A film roller turns on a fixed axle whose ends rest in two load cells, which measure web tension. Design the axle.

Distances are from the middle of the roller. Two 6004 bearings, 20 mm bore and 12 mm wide, are pressed into the roller with their centres at ±270 mm. The cells' sockets are 20 mm in diameter and 12 mm deep, with floors at −302 and +352 mm. The axle must never press endways on the cells.

The roller tube may run 20 K warmer than the axle and grow 0.25 mm, so the inner rings must be able to slide. Normal load is up to 160 N; a jammed web pulls with 1,960 N in all. It works in vacuum, without oil. 40 a year.

The jam sets the strength. The rear cell lies 76 mm beyond its bearing and takes about 900 N, so the moment there is about 68 N m. On the 19.4 mm grinding relief that gives 96 MPa, which stainless 304 bears without yielding.

Between the bearings the bar is 25 mm thick. Its shoulders locate the roller and leave 0.15 mm at each inner ring. A warm tube moves the rings outward, away from them. The journals are ground to 19.99 mm so that the rings slide; beyond them the ends are 19.95 mm and slip into the sockets.

The overall length is 653.2 mm between floors 654 mm apart. That leaves 0.8 mm of end float, so only sideways force reaches the cells. For the same reason the ends have no screw holes, just 1 mm chamfers.

CAD program (build123d, mm):

```python
"""Tension axle."""

from build123d import *

UP = (0, 0, 1)
DOWN = (0, 0, -1)
RIGHT = (1, 0, 0)
UNDER = (Align.CENTER, Align.CENTER, Align.MAX)
BEARING = {6004: (20, 42, 12, 27), 6206: (30, 62, 16, 40.2), 6009: (45, 75, 16, 54.6), 6010: (50, 80, 16, 59.6)}  # bore, outside, width, inner ring
SLIP = 0.05
CH_D = 835
FACE_Y = 5
BASE_Y = FACE_Y + CH_D  # the back of the rear load cell
WEB_Y = 470
FACE_L = 560
CAP_LIP = 4
SUPPORT_Y = 150
AXLE_D = 25
JOURNAL_D, ROLLER_FLOAT = BEARING[6004][0] - 0.01, 0.3  # g5: the inner rings stand still, and slide as the warm tube grows
AXLE_JOURNAL = (FACE_L / 2 - CAP_LIP - BEARING[6004][2] - ROLLER_FLOAT / 2, FACE_L / 2 - CAP_LIP + 1)
CELL_L = 30
CELL_SOCKET, AXLE_FLOAT = 12, 0.8  # end float keeps an axle from pressing on its load cells or its support
GRIND_RELIEF = (0.6, 2)


def outline(points, plane=Plane.XY):
    """A closed outline; a third number rounds that corner."""
    with BuildSketch(plane) as sketch:
        with BuildLine():
            Polyline(*[p[:2] for p in points], close=True)
        make_face()
        for p in points:
            if len(p) > 2:
                fillet(sketch.vertices().sort_by_distance((*p[:2], 0))[0], p[2])
    return sketch.sketch


def half_section(outside, inside=None):
    """Half the section of a turned piece, from steps (diameter, from, to) that rise along z."""
    inside = inside or [(0, outside[0][1], outside[-1][2])]
    points = [(d / 2, z) for d, *ends in outside for z in ends] + [(d / 2, z) for d, *ends in inside for z in ends][::-1]
    return outline([p for p, q in zip(points, points[1:] + points[:1]) if p != q], Plane.XZ)


def at(x, y, z, way=UP, turn=0):
    """A place whose own z looks along way; on upright faces its own y is up."""
    x_dir = RIGHT if way in (UP, DOWN) else Vector(UP).cross(Vector(way))
    return Location(Plane((x, y, z), x_dir, way)) * Rot(0, 0, turn)


def drill(mouths, d, depth, way=UP):
    """Holes into the face that looks along way."""
    with Locations(*[at(*mouth, way) for mouth in mouths]):
        Cylinder(d / 2, depth, align=UNDER, mode=Mode.SUBTRACT)


def rims(piece, *circles):
    """The round edges about z that have these diameters and heights."""
    return [edge for edge in piece.edges().filter_by(GeomType.CIRCLE) for d, z in circles if abs(2 * edge.radius - d) + (edge.arc_center - Vector(0, 0, z)).length < 0.001]


def stepped(start, *steps):
    """Steps (diameter, from, to) from a list of diameters and their ends."""
    return [(d, low, high) for low, (d, high) in zip([start] + [end for _, end in steps], steps)]


def axle(front, rear, tapped, lead=1):
    d, (shoulder, seat), (under, relief) = BEARING[6004][0], AXLE_JOURNAL, GRIND_RELIEF
    with BuildPart() as bar:
        revolve(half_section(stepped(front, (d - SLIP, -seat), (JOURNAL_D, -shoulder - relief), (d - under, -shoulder), (AXLE_D, shoulder),
                                     (d - under, shoulder + relief), (JOURNAL_D, seat), (d - SLIP, rear))), Axis.Z)
        chamfer(rims(bar, (d - SLIP, front)), lead)
        chamfer(rims(bar, (d - SLIP, rear)), 1)
        for z, way in ((front, DOWN), (rear, UP))[:tapped]:
            drill([(0, 0, z)], 8, 20, way)
    return bar.part


short = CELL_L - CELL_SOCKET + AXLE_FLOAT / 2

result = axle(SUPPORT_Y + short - WEB_Y, BASE_Y - short - WEB_Y, 0)
```
